- The sliding column of a small stand. It carries a tilting head at its top and goes up and down by hand.
- It runs in a bushing with a 19.1 mm bore that grips it over 44 mm.
- The tube's top end must reach 355 mm above the bushing's top face, fully gripped, and come down to 150 mm.
- Free depth below the bushing's top face: 256 mm. A bought end plug for 19 × 1.5 tube adds 3 mm at the bottom.
- The head has a spigot 15.7 mm thick and 24 mm long. An M5 screw enters it from one side, 12 mm below the tube's top end.
- The head bends the tube with up to 2 N m.
- In full view, indoors. Yearly need: five.

Standard 19 × 1.5 mm steel tube fits the bushing, the plug and, with its 16 mm bore, the spigot. It only needs sawing, one drilled hole and chrome, which gives the sliding surface and the look.

The travel sets the length: 355 mm above the bushing plus 44 mm inside it makes 399, so I cut 400 mm. Fully lowered, the plug stands on the bottom with the top end 147 mm above the bushing, just under the 150 asked for.

Strength isn't the limit. The section modulus is 335 mm³, so 2 N m gives about 6 MPa. Over the 355 mm of free length the tube bends by less than 0.1°.

The 5.5 mm hole goes through one wall only, because the screw threads into the spigot. The opposite wall stays whole.

The model, in CadQuery:

```python
"""Upper tube."""

import cadquery as cq

TUBE_WALL = 1.5
UPPER_D = 19
UPPER_L = 400
HEAD_SCREW = 12
CLEAR = {3: 3.4, 4: 4.5, 5: 5.5, 8: 8.2}


tube = (
    cq.Workplane("XY")
    .circle(UPPER_D / 2)
    .circle(UPPER_D / 2 - TUBE_WALL)
    .extrude(UPPER_L)
)
screw_hole = (
    cq.Workplane("XZ", origin=(0, 0, UPPER_L - HEAD_SCREW))
    .circle(CLEAR[5] / 2)
    .extrude(-UPPER_D)
)

result = tube.cut(screw_hole)
```
